This plate takes the current from a clamped conductor to the trip coil of a 6 A circuit breaker, and it is what the conductor is clamped against. Seen from the screw's axis, the M5 screw's tip pushes rearward on the plate's front face with 2.5 kN, while a steel cage, 9 mm wide inside and 9 mm high, is drawn forward and presses wires of 0.75 to 25 mm² or a 4 × 1.5 mm busbar pin on its rear face; they enter from below, through a housing opening 8.5 mm under the axis. The coil's 1.12 mm lead lies level, its underside 7.5 mm above the axis, and runs straight from 5.6 to 2.1 mm in front of the plate's front face; the circuit must survive a 6 kA fault, and 2,000,000 breakers a year need one each.

Screw and conductor press on opposite faces, so a flat plate between them is squeezed rather than bent. It is 8 mm wide, which leaves 0.5 mm on each side inside the cage, and 1.2 mm thick. It starts 5.5 mm below the screw's axis, 1 mm under the cage's lower edge, so the conductor meets metal over the cage's full height.

Three grooves across the rear face, 0.6 mm wide and 0.2 mm deep, give edges that bite the conductor against pulling out.

Above the cage the plate bends forward at a right angle. The top of this foot is 7.5 mm above the axis, just under the coil's lead, which lies on it for 3.5 mm and is brazed there.

Copper carries the current with little loss: the section is 8 × 1.2 = 9.6 mm², far more than the 1 mm² of the lead. Silver plating keeps the clamped face from oxidising. Grooves, outline and the single bend come from one progressive die.

The part in OpenSCAD (millimetres):

```openscad
// Lower terminal. x runs rearward from the breaker's rail face, y up from its lower end, z across from the plate's middle.
// The screw's axis lies at y = 8.5, the plate's front face at x = -22.7.

$fn = 96;

TERMINALS = [8.5, 81.5];
PLATE_Y = -22.1;
PLATE_T = 1.2;
PLATE_W = 8;
SERRATIONS = [-2.6, 0, 2.6];
SERRATION_L = 6;
SERRATION_W = 0.6;
PLATE_BACK = PLATE_Y + PLATE_T / 2;
LOWER_TERMINAL = [[PLATE_Y, 3], [PLATE_Y, 15.4], [-29.5, 15.4]];  // centreline
BEND_R = 1.2;  // inside of the bend

height = TERMINALS[0];

function arc(centre, r, from, to, steps = $fn / 4) =
    [for (i = [0 : steps])
        let (a = from + (to - from) * i / steps)
        centre + r * [cos(a), sin(a)]];

// Runs along +y, then bends square towards -x
module strip(points, thickness, width, radius) {
    t = thickness / 2;
    centre = points[1] - (radius + t) * [1, 1];
    linear_extrude(height = width, center = true)
        polygon(concat(
            [points[0] + [t, 0]],
            arc(centre, radius + thickness, 0, 90),
            [points[2] + [0, t], points[2] - [0, t]],
            arc(centre, radius, 90, 0),
            [points[0] - [t, 0]]
        ));
}

difference() {
    strip(LOWER_TERMINAL, PLATE_T, PLATE_W, BEND_R);
    for (step = SERRATIONS)  // they bite the conductor
        translate([PLATE_BACK, height + step, 0])
            cube([0.4, SERRATION_W, SERRATION_L], center = true);
}
```
